The spindle of a push screwdriver turns a 120 mm push into rotation. Positions run back from the chuck's nose, tool open.

- Chuck: 7.1 mm bore, rear face at 36.5, 3 mm cross pin at 29.5. The bit ends at 26; a flat on its last 4.5 mm, 1.5 mm off the axis, is to be driven.
- Nose screw: 9.1 mm bore.
- Two lock balls, 5.5 mm, must drop in at 43.4, there only, until their centres lie 5.55 mm from the axis.
- Two nuts, between 176.2 and 211.8, have 9.3 mm bores and two round ribs each, 2.85 mm in radius and 6.6 to 6.7 mm apart across the axis. Lead 63 mm, one nut left-hand, one right-hand.
- A 2 mm washer, 12.6 mm across, with a 5.1 mm slot, stops it at 213.35.
- A spring plug bears on its end at 218.35.
- Loads: 5 N m; 200 N; an estimated 7 kN jerk at the stop.
- 10,000 a year.

A long, slender piece with crossed grooves would bow if it were quenched. I therefore cut it from 42CrMo4 bar already tempered to about 30 HRC, and chrome it.

It is 9 mm across. Two grooves of each hand, 3 mm in radius and 1.3 mm deep, leave a core of about 6.3 mm and 0.15 mm of play round the ribs. They start together at 53.5 and run out at the rear end.

The balls' groove goes down to 5.6 mm, deeper than the spiral, so they seat fully only there. It is the thinnest round section that carries the torque: 16 x 5000 / (pi x 5.6^3) = 145 MPa, which tempered steel bears easily.

The front is 7.07 mm, a slip fit in the chuck, with the pin's hole through it. Its last 4 mm is cut to a tongue, 1.6 mm off the axis, which drives the bit's flat. At this hardness the tongue's edge beds in at full torque.

A 6 mm neck with two flats 5 mm apart takes the washer, with 3 mm of spindle behind it. Neck and flats are 2.1 mm long, from 213.25 to 215.35: 2 mm, just the washer's thickness, leaves no play to slide it in. The 0.1 mm lies ahead of the washer, so the spindle's stop stays where it is.

The model, in build123d:

```python
"""Spindle. x = 0 is the tongue's front end, 22 mm behind the chuck's nose."""

from build123d import *

STROKE = 120
PLAY = 0.1
SLIP = 0.03
SHANK_D = 7
FLAT_AT = 1.5
CHUCK_L = 36.5
SOCKET_D, SOCKET_L = SHANK_D + PLAY, 26
SPIGOT_D = SOCKET_D - SLIP  # the chuck is turned on it until the pin holes line up
PIN_D = 3
PIN_X = 29.5
NOSE_X = CHUCK_L + STROKE
NOSE_HEAD = 4
RING_W = 5.8
RING_X = NOSE_X + NOSE_HEAD
BALL_X = RING_X + RING_W / 2
MID_X = 194
NUT_L = 17
STOP_T = 1.5
STOP_SLOT = 1.6
STOP_PITCH = NUT_L + STOP_SLOT
SPINDLE_D, LEAD, STARTS, GROOVE_R, GROOVE_DEEP, GROOVE_X = 9, 63, 2, 3, 1.3, 53.5
GROOVE_PATHS = [SPINDLE_D / 2 - GROOVE_DEEP + GROOVE_R - deeper for deeper in (0, 0.04)]  # radii of the right and left helix; the left is cut a little deeper
LOCK_GROOVE_D, LOCK_GROOVE_R = 5.6, 3.5  # deeper than the spiral, so that the lock balls seat fully here only
TONGUE_L = 4
NECK_D = 6
NECK_FLATS = 5
HEAD_L = 3
WASHER_T = 2
NECK_L = WASHER_T + PLAY  # the play lies ahead of the washer, and lets it slide in
SPINDLE_X = SOCKET_L - TONGUE_L
WASHER_X = MID_X + STOP_PITCH + STOP_T / 2
PLUG_X = WASHER_X + WASHER_T + HEAD_L


def half_section(*corners):
    """The half section of a round piece, from corners (x, diameter) or (x, diameter, chamfer)."""
    Polygon(*[(c[0], c[1] / 2) for c in corners], align=None)
    for x, d, size in [c for c in corners if len(c) == 3]:
        chamfer(corner(x, d), size)


def corner(x, d):
    return vertices().sort_by_distance((x, d / 2, 0))[0]


def spiral(left, radius, length):
    """A round bar along a groove's helix."""
    path = Edge.make_helix(LEAD, length, GROOVE_PATHS[left], normal=(1, 0, 0), lefthand=left)
    return Solid.sweep(Face(Wire.make_circle(radius, Plane(path @ 0, (0, 0, 1), path % 0))), path, is_frenet=True)


shoulder, neck, end = CHUCK_L - SPINDLE_X, WASHER_X - PLAY - SPINDLE_X, PLUG_X - SPINDLE_X
first, step = GROOVE_X - SPINDLE_X, LEAD / STARTS
with BuildPart() as spindle:
    with BuildSketch():
        half_section((0, 0), (0, SPIGOT_D, 0.3), (shoulder, SPIGOT_D), (shoulder, SPINDLE_D), (neck, SPINDLE_D), (neck, NECK_D),
                     (neck + NECK_L, NECK_D), (neck + NECK_L, SPINDLE_D), (end, SPINDLE_D, 0.5), (end, 0))
        with Locations((BALL_X - STROKE - SPINDLE_X, LOCK_GROOVE_D / 2 + LOCK_GROOVE_R)):
            Circle(LOCK_GROOVE_R, mode=Mode.SUBTRACT)
    revolve(axis=Axis.X)
    # Two round grooves of each hand, which start together on either side
    for left in (False, True):
        with Locations([Location((first + k * step, 0, 0), (side, 0, 0)) for k in range(int((end - first) / step) + 1) for side in (90, -90)]):
            add(spiral(left, GROOVE_R, step), mode=Mode.SUBTRACT)
    with Locations([(first, side * GROOVE_PATHS[1], 0) for side in (1, -1)]):
        Sphere(GROOVE_R + 0.02, mode=Mode.SUBTRACT)
    # The tongue drives the bit's flat
    with Locations((0, 0, FLAT_AT + PLAY)):
        Box(2 * TONGUE_L, SPINDLE_D, SPINDLE_D, align=(Align.CENTER, Align.CENTER, Align.MAX), mode=Mode.SUBTRACT)
    with Locations((PIN_X - SPINDLE_X, 0, 0)):
        Cylinder(PIN_D / 2, SPINDLE_D, mode=Mode.SUBTRACT)
    # Two flats keep the washer behind the lands
    with Locations([(neck + NECK_L / 2, 0, side * (NECK_FLATS + SPINDLE_D) / 2) for side in (1, -1)]):
        Box(NECK_L, SPINDLE_D, SPINDLE_D, mode=Mode.SUBTRACT)

result = spindle.part
```
